- Job: the base of a small indoor teaching robot; carries drives, cells, casters and the upper deck.
- Datum: centre of its underside, x along the axle, y to the rear, z up.
- Gearmotors, 12 wide and 10 high: axes on y = 0, z = 8; gearbox fronts at x = ±49.5, cans from |x| = 27 to 40.5, encoder discs ending at |x| = 20.5. Clamp screws M2 at (±45, ±11).
- Wheels, 60 across: inner faces at x = ±53.
- Cell holder, 29 × 58 × 45, about 154 g: centred, long side along y, standing at z = 3; pressed down from above, otherwise loose.
- Posts, 5.5 across, M3: (±45.9, ±26.5).
- Casters below, M3: (±11, −50) and (±12.5, 50). A 5 mm spring at (0, 50) ends at z = 1.5.
- Load: 24 N at any wheel or caster.
- 500 a year.

The motors and the holder both need side walls, so a flat sheet would want several added brackets. One ABS moulding includes them, and 500 a year can carry a simple mould that opens straight up and down.

The plate is 3 mm thick, which puts the motors' axes at z = 8. It is cut to 100 mm across, 3 mm short of each wheel.

The tray is 37 × 64 mm outside, with 2 mm walls 15.5 high. Inside it, eight ribs, 7 mm high, locate the holder with 0.25 mm of play each side and a lead-in on top. Two buttresses stiffen the tray's rear corners; they are cored from below to keep their walls near 2 mm.

Low walls stand about 0.24 mm from each motor can at its widest. They taper from 3.3 to 1.3 mm, so they release from the mould. A pocket 1.5 mm deep centres the spring.

CAD program (FreeCAD, mm):

```python
"""Lower deck."""

import FreeCAD as App
import Part
from FreeCAD import Vector
from math import cos, radians, sin, sqrt, tan

DECK_D, DECK_T = 130, 3
LOWER_W = 100  # across the flats beside the wheels
POST_CIRCLE = 106
POST_ANGLE = 30
M3_CLEAR = 3.4
M2_CLEAR = 2.4
TRAY_W, TRAY_L, TRAY_H, TRAY_WALL, TRAY_CORNER = 37, 64, 15.5, 2, 0.8
TRAY_RIB_T, TRAY_RIB_H, TRAY_RIB_LEAD, TRAY_RIB_X, PACK_PLAY = 1.2, 7, 3, 12, 0.25  # eight ribs locate the cell holder
STRAP_W, STRAP_L = 4, 20  # slots beside the tray
BUTTRESS_W, BUTTRESS_L, DECK_DRAFT = 7.5, 10.5, 0.6
BUTTRESS_ROOT = 0.005  # radius at the foot of the inside corners, which widens with the draft
CRADLE_X, CRADLE_L, CRADLE_H, CRADLE_FOOT, CRADLE_TOP = 26, 14, 8, 3.3, 1.3
BUTTRESS_CORES = [(sx * (TRAY_W + BUTTRESS_W - TRAY_WALL) / 2, (TRAY_L - BUTTRESS_L) / 2) for sx in (1, -1)]
POSTS = [(sx * POST_CIRCLE / 2 * cos(radians(POST_ANGLE)), sy * POST_CIRCLE / 2 * sin(radians(POST_ANGLE))) for sx in (1, -1) for sy in (-1, 1)]
CASTER_Y, CASTER_PITCH = 50, 22
GUIDE_PITCH = 25
POCKET_D, POCKET_DEPTH = 5.6, 1.5
CASTER_HOLES = [(sx * pitch / 2, y) for y, pitch in ((-CASTER_Y, CASTER_PITCH), (CASTER_Y, GUIDE_PITCH)) for sx in (-1, 1)]
GEAR_X = 49.5  # the gearbox's front
GEAR_W = 12
GEAR_L = 9
CLAMP_PITCH = 22
CLAMP_PLAY = 0.15
CLAMP_X = GEAR_X - GEAR_L / 2
CLAMP_HOLES = [(sx * CLAMP_X, sy * CLAMP_PITCH / 2) for sx in (1, -1) for sy in (-1, 1)]
HOLDER_W = 29
HOLDER_L = 58
HOLDER_END = 1.8
DRAFT = 1


def lean(height, angle=DRAFT):
    return height * tan(radians(angle))


def rectangle(x, y, w, l, z):
    """Wire of a rectangle centred on x, y."""
    x0, x1, y0, y1 = x - w / 2, x + w / 2, y - l / 2, y + l / 2
    return Part.makePolygon([Vector(x0, y0, z), Vector(x1, y0, z), Vector(x1, y1, z), Vector(x0, y1, z), Vector(x0, y0, z)])


def drafted_block(x, y, w, l, z, height):
    """Block that narrows upwards by the deck's draft."""
    inset = 2 * lean(height, DECK_DRAFT)
    return Part.makeLoft([rectangle(x, y, w, l, z), rectangle(x, y, w - inset, l - inset, z + height)], True, True)


def rounded_outline(corners, z):
    """Wire through square corners, each given as x, y, radius."""
    arcs = []
    for i, (x, y, r) in enumerate(corners):
        point = Vector(x, y, z)
        before = Vector(corners[i - 1][0], corners[i - 1][1], z)
        after = Vector(corners[(i + 1) % len(corners)][0], corners[(i + 1) % len(corners)][1], z)
        a = (before - point).normalize()
        b = (after - point).normalize()
        arcs.append((point + a * r, point + (a + b) * (r * (1 - 1 / sqrt(2))), point + b * r))
    edges = []
    for i, (start, middle, end) in enumerate(arcs):
        edges.append(Part.LineSegment(arcs[i - 1][2], start).toShape())
        edges.append(Part.Arc(start, middle, end).toShape())
    return Part.Wire(edges)


def tray_outline(z, inset):
    """Outside of the tray and its buttresses."""
    x1, x2 = TRAY_W / 2 - inset, TRAY_W / 2 + BUTTRESS_W - inset
    y1, y2 = TRAY_L / 2 - BUTTRESS_L + inset, TRAY_L / 2 - inset
    r, root = TRAY_CORNER - inset, BUTTRESS_ROOT + inset
    return rounded_outline([
        (-x1, -y2, r), (x1, -y2, r), (x1, y1, root), (x2, y1, r),
        (x2, y2, r), (-x2, y2, r), (-x2, y1, r), (-x1, y1, root),
    ], z)


def tray_inside(z, grow):
    x = (TRAY_W - 2 * TRAY_WALL - 0.3) / 2 + grow
    y = (TRAY_L - 2 * TRAY_WALL - 0.3) / 2 + grow
    r = 0.6 + grow
    return rounded_outline([(-x, -y, r), (x, -y, r), (x, y, r), (-x, y, r)], z)


deck = Part.makeCylinder(DECK_D / 2, DECK_T)
deck = deck.common(Part.makeBox(LOWER_W, DECK_D + 2, DECK_T, Vector(-LOWER_W / 2, -DECK_D / 2 - 1, 0)))
openings = [Part.makeCylinder(M3_CLEAR / 2, DECK_T + 2, Vector(x, y, -1)) for x, y in POSTS + CASTER_HOLES]
openings += [Part.makeCylinder(M2_CLEAR / 2, DECK_T + 2, Vector(x, y, -1)) for x, y in CLAMP_HOLES]
for sx in (1, -1):
    corner = Vector(sx * (TRAY_W + STRAP_W) / 2 - STRAP_W / 2, -TRAY_L / 2, -1)
    openings.append(Part.makeBox(STRAP_W, STRAP_L, DECK_T + 2, corner))
deck = deck.cut(openings)

# cell tray with its rear buttresses, which are cored from below
tray_lean = lean(TRAY_H, DECK_DRAFT)
tray = Part.makeLoft([tray_outline(DECK_T, 0), tray_outline(DECK_T + TRAY_H, tray_lean)], True, True)
tray = tray.cut(Part.makeLoft([tray_inside(DECK_T, 0), tray_inside(DECK_T + TRAY_H, tray_lean)], True, True))
deck = deck.fuse(tray).removeSplitter()
deck = deck.cut([
    drafted_block(x, y, BUTTRESS_W - TRAY_WALL, BUTTRESS_L - 2 * TRAY_WALL, 0, DECK_T + TRAY_H - TRAY_WALL)
    for x, y in BUTTRESS_CORES
])

# ribs at the holder's end plates, with a lead-in on top
w, l, rib_top = HOLDER_W + 2 * PACK_PLAY, HOLDER_L + 2 * PACK_PLAY, DECK_T + TRAY_RIB_H
grow = 2 * lean(TRAY_RIB_H - TRAY_RIB_LEAD)
holder_space = Part.makeLoft([
    rectangle(0, 0, w, l, DECK_T),
    rectangle(0, 0, w + grow, l + grow, rib_top - TRAY_RIB_LEAD),
    rectangle(0, 0, TRAY_W - 2 * TRAY_WALL, TRAY_L - 2 * TRAY_WALL, rib_top),
], True, True)
ribs = []
for sy in (-1, 1):
    ribs.append(drafted_block(0, sy * (HOLDER_L - HOLDER_END) / 2, TRAY_W - TRAY_WALL, TRAY_RIB_T, DECK_T, TRAY_RIB_H))
    for sx in (-1, 1):
        ribs.append(drafted_block(sx * TRAY_RIB_X, sy * (TRAY_L - 2 * TRAY_WALL) / 2, TRAY_RIB_T, TRAY_WALL, DECK_T, TRAY_RIB_H))
rib_solids = [solid for rib in ribs for solid in rib.cut(holder_space).Solids]
deck = deck.fuse(rib_solids)

# seat of the rear caster's spring
deck = deck.cut(Part.makeCylinder(POCKET_D / 2, POCKET_DEPTH, Vector(0, CASTER_Y, 0)))

# cradle walls on both sides of each motor can
inner, slope = GEAR_W / 2 + CLAMP_PLAY, lean(CRADLE_H)
cradles = []
for sx, sy in ((1, 1), (1, -1), (-1, 1), (-1, -1)):
    sections = []
    for z, thick, back in ((DECK_T, CRADLE_FOOT, 0), (DECK_T + CRADLE_H, CRADLE_TOP, slope)):
        x, y = sx * (CRADLE_X + CRADLE_L / 2), sy * (inner + back + thick / 2)
        sections.append(rectangle(x, y, CRADLE_L - 2 * back, thick, z))
    cradles.append(Part.makeLoft(sections, True, True))
deck = deck.fuse(cradles).removeSplitter()

result = deck
Part.show(result)
```
